A cart's drive wheel has its motor inside and turns round an axle that stands still, held at one end. Distances are from the wheel's middle; minus is toward the cart.

- Bearings: bore 25, from -45 to -33; bore 20, from 33 to 45, with a shim of about 0.5 mm before it. Their inner rings slide on.
- A seal lip runs on 25 mm between -53 and -46.
- Stator hub: bore 28, from 11 to 31, pressed on, with an 8 x 7 x 14 key.
- A brake's torque plate, from -73 to -68, and a clamp, from -113 to -73, both grip flats 20 mm apart, above and below. The clamp's slot is 25.2 wide.
- Three 3.5 mm leads and one of 3 mm must get from the stator's inner side to the clamped end.
- Wheel load 1.7 kN; motor torque 48 N m.
- 400 a year.

Everything must slide on from an end, so the diameters fall away from a 31 mm collar in the middle. The stator and outer bearing come on from outside, over 28, 26 and 20 mm. The inner bearing comes from the clamped end, over a 24.9 mm shank that doesn't scrape its 25 mm seat.

A 10 mm bore holds all four leads. It stops 10 mm short of the wheel's middle, so the outer end stays closed, and an 11 mm slot in the collar lets the leads in beside the stator.

Bending is worst where the axle leaves the clamp: 1.7 kN x 73 mm = 124 N m. The flatted, bored section has about 1,240 mm³, so it sees 100 MPa. I choose 42CrMo4 for its margin against shocks and repeated load.

The part is turned from both ends, then milled for flats, keyway and slot. The three seats are ground in one holding, which keeps bearings and stator concentric.

CAD program (FreeCAD, mm):

```python
"""Axle. Stands still; the leads leave through its bore"""

import math
import FreeCAD as App
import Part
from FreeCAD import Vector

SIDES = (1, -1)  # upper and lower flat; y points up
LEAD_IN = 0.5
SEAT_FIT = -0.01
STATOR_FIT = 0.04
AXLE_IN, AXLE_D, AXLE_SHANK_D, AXLE_FLATS, AXLE_BORE, AXLE_BORE_TO = -113, 25, 24.9, 20, 10, -10
COLLAR_D = 31
STATOR_BORE = 28
SHOULDER_D = 26
SHIM_T = 0.5
BEARING_Z = 33
BEARING_W = 12
OUTER_BEARING = (20, 42)
STATOR_HUB = (11, 31)
LEAD_SLOT = (-29, 5)
KEY_W, KEY_H, KEY_L, KEY_SINK, KEY_Z = 8, 7, 14, 4, sum(STATOR_HUB) / 2  # DIN 6885
COVER_NOSE = -55
BRAKE_Z = -68


def turned(*corners):
    """Half the section of a round piece, from (diameter, z)."""
    points = [Vector(d / 2, 0, z) for d, z in corners]
    return Part.Face(Part.makePolygon(points + points[:1]))


def slot(length, width, y, z, depth):
    """A round-ended slot along z, centred on z, from y to y + depth."""
    r = width / 2
    low, high = z - length / 2 + r, z + length / 2 - r
    a, b = Vector(r, y, low), Vector(r, y, high)
    c, d = Vector(-r, y, high), Vector(-r, y, low)
    wire = Part.Wire([
        Part.LineSegment(a, b).toShape(),
        Part.Arc(b, Vector(0, y, high + r), c).toShape(),
        Part.LineSegment(c, d).toShape(),
        Part.Arc(d, Vector(0, y, low - r), a).toShape(),
    ])
    return Part.Face(wire).extrude(Vector(0, depth, 0))


def axle_outer_end(stock=0):
    """(diameter, z) from the outer end to the collar; stock is left on the seats for grinding."""
    journal, seat, end = OUTER_BEARING[0] + SEAT_FIT + stock, STATOR_BORE + STATOR_FIT + stock, BEARING_Z + BEARING_W
    return [(journal - stock - 2 * LEAD_IN, end), (journal, end - LEAD_IN - stock / 2), (journal, BEARING_Z - SHIM_T), (SHOULDER_D, BEARING_Z - SHIM_T),
            (SHOULDER_D, STATOR_HUB[1]), (seat - stock - 2 * LEAD_IN, STATOR_HUB[1]), (seat, STATOR_HUB[1] - LEAD_IN - stock / 2),
            (seat, STATOR_HUB[0]), (COLLAR_D, STATOR_HUB[0]), (COLLAR_D, -BEARING_Z)]


def axle_inner_end(stock=0):
    """(diameter, z) from the inner end to the collar."""
    seat = AXLE_D + SEAT_FIT + stock
    return [(AXLE_SHANK_D - 2, AXLE_IN), (AXLE_SHANK_D, AXLE_IN + 1), (AXLE_SHANK_D, COVER_NOSE - 1), (seat, COVER_NOSE), (seat, -BEARING_Z), (COLLAR_D, -BEARING_Z)]


section = turned((0, BEARING_Z + BEARING_W), *axle_outer_end(), *axle_inner_end()[-2::-1], (AXLE_BORE, AXLE_IN), (AXLE_BORE, AXLE_BORE_TO),
                 (0, AXLE_BORE_TO + AXLE_BORE / 2 / math.tan(math.radians(70))))
axle = section.revolve(Vector(0, 0, 0), Vector(0, 0, 1), 360)
for s in SIDES:
    corner = Vector(-AXLE_D / 2, s * (AXLE_FLATS + AXLE_D) / 2 - AXLE_D / 2, AXLE_IN)
    axle = axle.cut(Part.makeBox(AXLE_D, AXLE_D, BRAKE_Z - AXLE_IN, corner))
axle = axle.cut(slot(LEAD_SLOT[1] - LEAD_SLOT[0], AXLE_BORE + 1, 0, sum(LEAD_SLOT) / 2, COLLAR_D))
axle = axle.cut(slot(KEY_L, KEY_W, STATOR_BORE / 2 - KEY_SINK, KEY_Z, KEY_H))

result = axle
Part.show(result)
```
